A small instrument door, 0.3 kg, swings about a vertical axis between two horizontal steel tabs. Design the pivot used at its top and bottom.

Requirements:
- The tabs' facing surfaces are 249.5 mm apart. Each is 1.5 mm thick with a 3.4 mm hole on the axis; the lower one has a 3 mm strap beneath it.
- The door is ABS with a 3 mm wall. At each end it has a 6 mm hole on the axis, in a flat recess 10.4 mm across. The two recess floors are 245 mm apart.
- The door's weight acts 141 mm from the axis and must rest on the lower pivot without rubbing on the tab.
- It turns 204° by hand, several times a day, unlubricated, in a lab where acids are handled.
- The door must go in after the tabs are fixed, and come out for service.
- 2,400 a year.

The door can't be threaded over fixed pins, because both tabs are already in place. So each pin sits in the door first and is then screwed to its tab from outside, through the 3.4 mm hole. For that it is tapped M3 right through.

A collar 10 mm across and 2 mm thick stands on the tab and fills the door's recess with 0.2 mm to spare all round. The door turns on the collar's face, clear of the sheet. Two collars take 4 of the 4.5 mm between tabs and recesses, which leaves 0.5 mm of end play.

The shank is 5.8 mm in the 6 mm hole and makes the pin 8 mm long, well through the wall, with a 0.5 mm chamfer to lead it in. The side force is small: 3 N x 141 / 245 = 1.7 N.

It is turned from 303 stainless bar, which cuts freely and needs no plating.

CAD program (CadQuery, mm):

```python
"""Hinge pin."""

import cadquery as cq

LEAD_IN = 0.5
PIN_D = 6
PIN_LONG = 8
PIN_HEAD = 10
PIN_COLLAR = 2

# Screwed to the sheet by its collar; the door turns on the shank
r = PIN_D / 2 - 0.1
result = (
    cq.Workplane("XY")
    .circle(PIN_HEAD / 2)
    .extrude(PIN_COLLAR)
    .union(cq.Workplane("XY").circle(r).extrude(PIN_LONG).faces(">Z").chamfer(LEAD_IN))
    .cut(cq.Workplane("XY").circle(3 / 2).extrude(PIN_LONG))
)
```
